This cover closes the outer side of a robot's upper arm, over the wiring. Datum: z = 0 on the arm's outer face, x along the arm from the shoulder axis.

- The arm is a round-ended bar 143 mm wide, with end centres at x = 0 and 380.
- Eight posts with M3 threads end at z = 18. Four stand on a 100 mm circle round each centre, at 45° to x.
- Foam tape, 3 mm wide and 1.5 mm thick, lies along the arm's edge and is to be squeezed to 1 mm.
- Inside the tape a 2.5 mm plate is screwed on the arm's outer face. It ends 4 mm from the arm's long edges, and its screw heads, 4.5 mm from the arm's edge, rise to z = 6.5.
- A round lamp clips on over each centre. Its hooks need an 84 mm opening with an edge 3.2 mm thick; its 6.4 mm peg stands 49 mm out, 22° from x.
- Wires rise to 15 mm.
- Dry workshop, wiped now and then, people brush against it.
- 200 a year.

A shallow shell over half a metre long, at 200 a year, suits vacuum forming: one simple tool, where an injection mould would never pay. I take 4 mm ABS sheet, which thins to about the 3.2 mm that the lamp hooks need.

The sides lean 3° and the top edge has a 6 mm round, so the shell leaves its tool and has no sharp edge for people. Its top lies on the posts at z = 18, so its outside reaches z = 21.2. The posts, not the foam, take the screw force. The rim is trimmed at z = 1 and so squeezes the tape by the right amount.

The openings are routed afterwards: two of 84 mm, a 7 mm hole for each peg, and eight 4 mm screw holes, which leave M3 screws 0.5 mm of play all round. All the screws lie close round the openings, where the lamps hide them.

The model, in build123d:

```python
"""Upper arm cover."""

from math import cos, radians, sin
from types import SimpleNamespace as Sizes
from build123d import *

UPPER_ARM = 380
CAST_PLAY = 1
ARM = Sizes(width=143, depth=47, offset=96, ring=138)
ARM_ROOM = Sizes(wall=3.5, floor=3, corner=7, boss=9, recess=135, deck=7, hub=6, well=90, spot=10, land=8, posts=(100, 4, 45), saddles=(64, 190, 316))
COVER = Sizes(post=18, sheet=4, wall=3.2, tape=3, draft=3, round=6, opening=84, screw_hole=4)
COVER.depth = COVER.post + COVER.wall
DISC = Sizes(size=120, height=16, wall=2.5, face=4, round=2, angle=-68, play=0.6, hook=(14, 2, 0.9), peg=(7, 49))
UP, DOWN = (Align.CENTER, Align.CENTER, Align.MIN), (Align.CENTER, Align.CENTER, Align.MAX)


def polar(diameter, count, first=0):
    """The centres of a bolt circle."""
    return [(diameter / 2 * cos(a), diameter / 2 * sin(a)) for a in (radians(first + 360 * k / count) for k in range(count))]


def level(z):
    return Plane.XY.offset(z)


def drill(on, spots, size, depth):
    """Holes from a plane; a negative depth goes along its normal."""
    with Locations(on), Locations(*spots):
        Cylinder(size / 2, abs(depth), align=DOWN if depth > 0 else UP, mode=Mode.SUBTRACT)


ARM_ENDS = [(0, 0), (UPPER_ARM, 0)]
ARM_POSTS = [(end + x, y) for end, _ in ARM_ENDS for x, y in polar(*ARM_ROOM.posts)]
ARM_PEGS = [(end + x, y) for end, _ in ARM_ENDS for x, y in polar(2 * DISC.peg[1], 1, DISC.angle + 90)]


def arm_outline(inset=0):
    with BuildSketch() as stadium, Locations((UPPER_ARM / 2, 0)):
        SlotCenterToCenter(UPPER_ARM, ARM.width - 2 * inset)
    return stadium.sketch


def cover_form(inset):
    with BuildPart() as form:
        extrude(arm_outline(inset), COVER.depth - inset, taper=COVER.draft)
        fillet(form.edges().group_by(Axis.Z)[-1], COVER.round - inset)
    return form.part


top = level(COVER.depth)
with BuildPart() as cover:
    add(cover_form(0))
    add(cover_form(COVER.wall), mode=Mode.SUBTRACT)
    split(bisect_by=level(CAST_PLAY))
    drill(top, ARM_ENDS, COVER.opening, COVER.wall)
    drill(top, ARM_POSTS, COVER.screw_hole, COVER.wall)
    drill(top, ARM_PEGS, DISC.peg[0], COVER.wall)

result = cover.part
```
